- Soft cover for a robot's left upper arm, which knocks against floor and other players.
- Datum: shoulder roll axis at z = 0, z up; +x away from the body, -y forward.
- Support: one foam collar round the arm, 54 x 59 mm with 23.5 mm corner radii, from z = -62 to -50. The cover is held there by hook-and-loop tape, and comes off to reach the servo screws.
- Body side: shoulder fork and servo come in from -x above z = -50 as the arm rolls.
- Forearm: a bar 3 mm thick and 23 mm wide, at x = 20.5 to 23.5. It swings forward and up by 130° about z = -100.
- To be covered: both servos, from z = 11 to -111.
- Four a year.

The cover has to give when a limb or the floor presses on it, so it is synthetic leather, 1.5 mm thick, cut flat and rolled round the collar. A knife and a template are enough for four a year. The butt seam lies on the body side, out of sight.

Rolled, it measures 57 x 62 mm outside with 25 mm corners, and runs from z = 14 to -117, past both servos.

Two openings follow from the motion. Above z = -50 the whole body side is cut away for the shoulder. Below z = -62 a slit about 8 mm wide runs down the front outer corner to the hem. The 3 mm forearm passes through it with roughly 0.4 mm to each edge, and the leather yields if it touches. At 130° the forearm's upper edge stays about 3 mm below the slit's end.

The ring left uncut between the two openings is the part that sits on the collar. A narrow dart, 30 mm long, is cut into the top edge.

CAD program (CadQuery, mm):

```python
"""Left sleeve."""

import math
import cadquery as cq

SLEEVE_X, SLEEVE_Y, SLEEVE_R, SLEEVE_T, SLEEVE_Z, SLEEVE_DART = 28.5, 31, 25, 1.5, (-117, 14), 30
ARM_PAD_Z = (-62, -50)
SLEEVE_GAP = 0.4


def polar(r, degrees):
    return cq.Vector(r * math.cos(math.radians(degrees)), r * math.sin(math.radians(degrees)))


def at_z(z):
    return cq.Workplane("XY", origin=(0, 0, z))


def rounded_block(inset):
    """The sleeve's outline, drawn in by inset, over its whole height."""
    return (
        at_z(SLEEVE_Z[0])
        .rect(2 * (SLEEVE_X - inset), 2 * (SLEEVE_Y - inset))
        .extrude(SLEEVE_Z[1] - SLEEVE_Z[0])
        .edges("|Z")
        .fillet(SLEEVE_R - inset)
    )


def wedge(centre, a, b, r=60):
    """A sector, for cuts that stand square to a rolled sheet."""
    return [cq.Vector(*centre), *(cq.Vector(*centre) + polar(r, angle) for angle in (a, (a + b) / 2, b))]


def make_left_sleeve():
    """Synthetic leather, wrapped round the upper arm: open toward the shoulder, with a dart at its top, slit in front where the forearm swings up."""
    x, y = SLEEVE_X - SLEEVE_R, SLEEVE_Y - SLEEVE_R
    armpit = [
        cq.Vector(-x, -y),
        cq.Vector(-x, -y) + polar(40, 235),
        cq.Vector(-60, 0),
        cq.Vector(-x, y) + polar(40, 125),
        cq.Vector(-x, y),
    ]
    gap = (
        at_z(SLEEVE_Z[0])
        .center(-SLEEVE_X, 0)
        .rect(4 * SLEEVE_T, SLEEVE_GAP)
        .extrude(SLEEVE_Z[1] - SLEEVE_Z[0])
    )
    return (
        rounded_block(0)
        .cut(rounded_block(SLEEVE_T))
        .cut(gap)
        .cut(at_z(ARM_PAD_Z[1]).polyline(armpit).close().extrude(80))
        .cut(at_z(ARM_PAD_Z[0]).polyline(wedge((x, -y), -48.5, -30)).close().extrude(-80))
        .cut(at_z(SLEEVE_Z[1]).polyline(wedge((x, y), 15, 19)).close().extrude(-SLEEVE_DART))
    )


result = make_left_sleeve()
```
